Closed side wall of a low indoor towing vehicle, 200 a year. Positions are (along from the axle, height above the floor), in mm.

Neighbours end in 30 mm tabs that reach 4 mm into the wall. Floor plate, 4 thick: (-260, 0 and 260, 156). Cross walls, 4 thick at -320, 46 and 320, 6 thick at -54: heights 250 and 350. Top rail, 6 thick, top at 388: ±250. The end sheets meet the wall at ±485 up to 145, then from ±429 there to ±399 at 388.

A 150 mm wheel, axle at 75, must come off sideways; jacked up, it hangs 29 lower. A cover behind has M4 threads at (±108, 50) and (±70, 132). Keys must reach screws at (150, 55), (110, 95) and (-146, 92).

The bays centred at ±183 each need 30 cm² of air, finger-safe. The wall carries 880 N between castors 840 apart.

The wall locates the floor, the cross walls and the top rail, so accurate slots matter most. Laser-cut S235, 4 mm thick, matches the tabs' reach, and they can be welded and ground flush outside. The slots have 0.2 mm of play.

The wheel arch is 145 high. At ride height the tyre's top is at 150 and wouldn't pass, but lowered by 29 it does. An arch tall enough for ride height would leave less than 4 mm of plate below the floor's slot; this one leaves 9.

Above that slot 230 mm of plate remain. With the whole 880 N at mid-span, 185 N m over 35,300 mm³ gives 5 MPa, so strength doesn't set the thickness.

Each bay has twelve upright slots of 60 × 5 mm, 35 cm² in all and too narrow for a finger. The cover's screws are countersunk, so that nothing stands out towards a cart's castors. Three 10 mm holes let the keys in.

CAD program (build123d, mm):

```python
"""Vent side."""

import math
from build123d import *

HEIGHT = 410
COVER_T = 2
FRAME_T = 4
RAIL_T = 6
CLEAR = {3: 3.4, 4: 4.5, 5: 5.5, 6: 6.6, 8: 9, 10: 11, 12: 13.5}
DECK_T = 20
TOP = HEIGHT - DECK_T - COVER_T
CROWN_Y, NOSE_Y, LEDGE_Z = 480, 510, 145
FACET = 55
RETURN = 25
LEAN = math.atan2(NOSE_Y - CROWN_Y, TOP - LEDGE_Z)
SKIRT_Z, ARCH = 35, [(35, 145), (80, 108), (98, 35)]  # the wheel comes off through the arch, with the axle rocked down
WHEEL_COVER_SCREWS = [(s * y, z) for s in (-1, 1) for y, z in ((108, 50), (70, 132))]
SINK_D = 9.2  # for ISO 10642 M4
FLOOR_Z, LIFT_WALL_Y, MID_Y, END_Y = 158, -51, 44, 318  # floor's top, inner faces of the bulkheads
TENON, TENON_PLAY = 30, 0.2  # tabs in slots locate the plates for welding, and are ground flush outside
FLOOR_TENONS = (-260, 0, 260)
WALL_TENONS = (250, 350)
RAIL_TENONS = (-250, 250)
VENT_Y, VENT_Z, VENT_STEP, VENT_SLOT, VENTS = -183, 325, 14, (60, 5), 12
WHEEL_D = 150
AXLE_Z = WHEEL_D / 2
MOTOR_Y = 109.61  # the centre distance that 46 links give
GEARHEAD_HOLES = 73.5
CHAIN_GUARD_SCREWS = [(-150, 0), (-110, -40), (-110, 40)]
TOOL_HOLE = 10  # holes in the skirts for a key
FLOAT_DOWN = 20
X, Y, Z = Vector(1, 0, 0), Vector(0, 1, 0), Vector(0, 0, 1)


def facing(at, way, x_dir=None):
    """A place whose z axis points that way."""
    return Location(Plane(at, x_dir=x_dir or (Y if abs(Vector(way).X) > 0.9 else X), z_dir=way))


def pair(span, at=(0, 0), along=X):
    return [(at[0] + s * along.X * span / 2, at[1] + s * along.Y * span / 2) for s in (-1, 1)]


def mirrored(half):
    """An outline from its half at +x."""
    return half + [(-x, y) for x, y in reversed(half)]


def holes(d, spots):
    """Round holes in the open sketch."""
    with Locations(*spots):
        Circle(d / 2, mode=Mode.SUBTRACT)


def mortises(spots, along, thick):
    """Slots for tenons in the open sketch."""
    with Locations(*spots):
        Rectangle(TENON + TENON_PLAY, thick + TENON_PLAY, rotation=90 * along.Y, mode=Mode.SUBTRACT)


def nearest(corners, *spots):
    return [corners.sort_by_distance(Vector(spot))[0] for spot in spots]


def slope_y(z, behind=0):
    """How far out the cowl's face lies at height z, or a plane that far behind it."""
    return CROWN_Y + (TOP - z) * math.tan(LEAN) - behind / math.cos(LEAN)


def side_outline(toward):
    """x along the vehicle, y up; toward says on which side of the axle this side's chain runs."""
    end, seam = NOSE_Y - RETURN, FACET + RETURN
    screws = [CHAIN_GUARD_SCREWS[0], CHAIN_GUARD_SCREWS[2], (MOTOR_Y + GEARHEAD_HOLES / 2, GEARHEAD_HOLES / 2)]
    with BuildSketch() as side:
        Polygon(*mirrored([*ARCH, (end, SKIRT_Z), (end, LEDGE_Z), (slope_y(LEDGE_Z, seam), LEDGE_Z), (slope_y(TOP, seam), TOP)]), align=None)
        fillet(nearest(side.vertices(), *mirrored(ARCH)), 15)
        holes(TOOL_HOLE, [(-toward * x, AXLE_Z - FLOAT_DOWN + y) for x, y in screws])  # in line with the screws when the vehicle is jacked up
        mortises([(y, FLOOR_Z - FRAME_T / 2) for y in FLOOR_TENONS], X, FRAME_T)
        mortises([(y, TOP) for y in RAIL_TENONS], X, 2 * RAIL_T - TENON_PLAY)
        mortises([(y, z) for y in (-END_Y - FRAME_T / 2, MID_Y + FRAME_T / 2, END_Y + FRAME_T / 2) for z in WALL_TENONS], Y, FRAME_T)
        mortises([(LIFT_WALL_Y - RAIL_T / 2, z) for z in WALL_TENONS], Y, RAIL_T)
    return side.sketch


with BuildPart() as side:
    with BuildSketch():
        add(side_outline(1))
        with Locations(*pair(2 * VENT_Y, (0, VENT_Z))), GridLocations(VENT_STEP, 0, VENTS, 1):
            SlotOverall(*VENT_SLOT, rotation=90, mode=Mode.SUBTRACT)
    extrude(amount=FRAME_T)
    with Locations(*[facing((x, y, 0), -Z) for x, y in WHEEL_COVER_SCREWS]):
        CounterSinkHole(CLEAR[4] / 2, SINK_D / 2, counter_sink_angle=90)

result = side.part
```
